A lid is wanted for the flat roof of a robot floor sweeper. It closes the opening over the frame and lets warm air out. Positions: x from the middle, y rearward from the robot's front, z from the floor, in mm.

- Roof: top face at z 1,322. The opening is 286 wide and 250 long, centred at y 385.
- Four M5 button-head screws at x ±176, y 290 and 480 pass through lid and roof into the frame. They also hold the body, so the lid is clamped under their heads.
- Things get put down on the roof, and the odd drip falls on it. Neither may get in through the vent.
- The whole robot must stay below 1,500.
- It is in full view; 200 a year.

A vent in a flat lid would catch every drip, so the lid gets a hump and the vent goes into the hump's front face. The slot is 124 x 10 mm and starts 7 mm above the roof. The slot alone wouldn't keep every drip out: the face leans, so the slot's lower edge stands 2 mm ahead of its upper one, and water that runs down off the hump's top would get in. So a drip strip of 3 mm ABS, 144 mm long, is cemented on 1 mm above the slot, its rear edge bevelled 22 degrees to sit on the leaning face. It stands out 8 mm and slopes 10 degrees down to the front, so that water doesn't creep back along its underside but drops off 5 mm ahead of the slot's lower edge.

At this volume I vacuum-form it from 3 mm ABS, over a cheap one-sided tool. The process sets the shape: the hump's sides lean 12 degrees to release, and its upper edge has a 12 mm radius so that the sheet doesn't thin there. Nor can a formed sheet follow a sharp foot, so the hump's foot has a radius of 3 mm outside and 6 mm underneath. It ends below the slot and 6 mm short of the screws' heads. The hump is 326 x 290 mm at its foot, larger than the opening, and 30 mm high. That puts the top at 1,352 mm and stiffens the sheet.

Round it runs a flange, 26 mm wide, of which the outer 24 mm are flat. It takes the four screws in its middle, with 5.5 mm holes. Holes, slot and outline are routed and drilled after forming, and the drip strip goes on last.

CAD program (CadQuery, mm):

```python
"""Top lid."""

import cadquery as cq

HEIGHT = 1352
ROOF_Z = 1322
COVER = 3
LID_Y, LID, LID_FLANGE = 385, (326, 290), 26
FOOT_R = 3  # round the hump's foot, outside; underneath it has one wall more
FRAME_X = 176
CLEAR = {3: 3.4, 4: 4.5, 5: 5.5, 6: 6.6, 8: 9, 10: 11}  # clearance holes, ISO 273


def window(size, radius):
    return cq.Sketch().rect(*size).vertices().fillet(radius)


def lid_form(out):
    """The hump of the lid; out = 0 is its outer face."""
    return (
        cq.Workplane("XY", origin=(0, LID_Y, ROOF_Z))
        .placeSketch(window((LID[0] + 2 * out, LID[1] + 2 * out), 60 + out))
        .extrude(HEIGHT - ROOF_Z + out, taper=12)
        .faces(">Z")
        .edges()
        .fillet(12 + out)
    )


def lid_outline():
    return window((LID[0] + 2 * LID_FLANGE, LID[1] + 2 * LID_FLANGE), 50)


def foot(z):
    """The edges round the hump's foot at height z."""
    x, y = LID[0] / 2 + 5, LID[1] / 2 + 5
    return cq.selectors.BoxSelector((-x, LID_Y - y, z - 1), (x, LID_Y + y, z + 1), boundingbox=True)


LID_VENT = (124, 10)
DRIP_STRIP, DRIP_EDGE, DRIP_SLOPE = (144, 10), (-4, 16.6), 10  # length and depth, 2 of it drawn inside the wall; its lower front edge, from the hump's foot in y and z; degrees

lid = (
    cq.Workplane("XY", origin=(0, LID_Y, ROOF_Z))
    .placeSketch(lid_outline())
    .extrude(COVER)
    .union(lid_form(0))
    .edges(foot(ROOF_Z + COVER))
    .fillet(FOOT_R)
    .cut(lid_form(-COVER))
    .edges(foot(ROOF_Z))
    .fillet(FOOT_R + COVER)
)

vent = (
    cq.Workplane("XZ", origin=(0, LID_Y - LID[1] / 2, ROOF_Z + 12))
    .placeSketch(window(LID_VENT, 4.5))
    .extrude(-14)
)

# drip strip, cemented on after forming
drip_strip = (
    cq.Workplane("XY")
    .box(*DRIP_STRIP, COVER, centered=(True, False, False))
    .rotate((0, 0, 0), (1, 0, 0), DRIP_SLOPE)
    .translate((0, LID_Y - LID[1] / 2 + DRIP_EDGE[0], ROOF_Z + DRIP_EDGE[1]))
)

lid_screws = (
    cq.Workplane("XY", origin=(0, LID_Y, ROOF_Z))
    .rarray(2 * FRAME_X, 2 * 95, 2, 2)
    .circle(CLEAR[5] / 2)
    .extrude(COVER)
)

result = lid.cut(vent).union(drip_strip).cut(lid_screws)
```
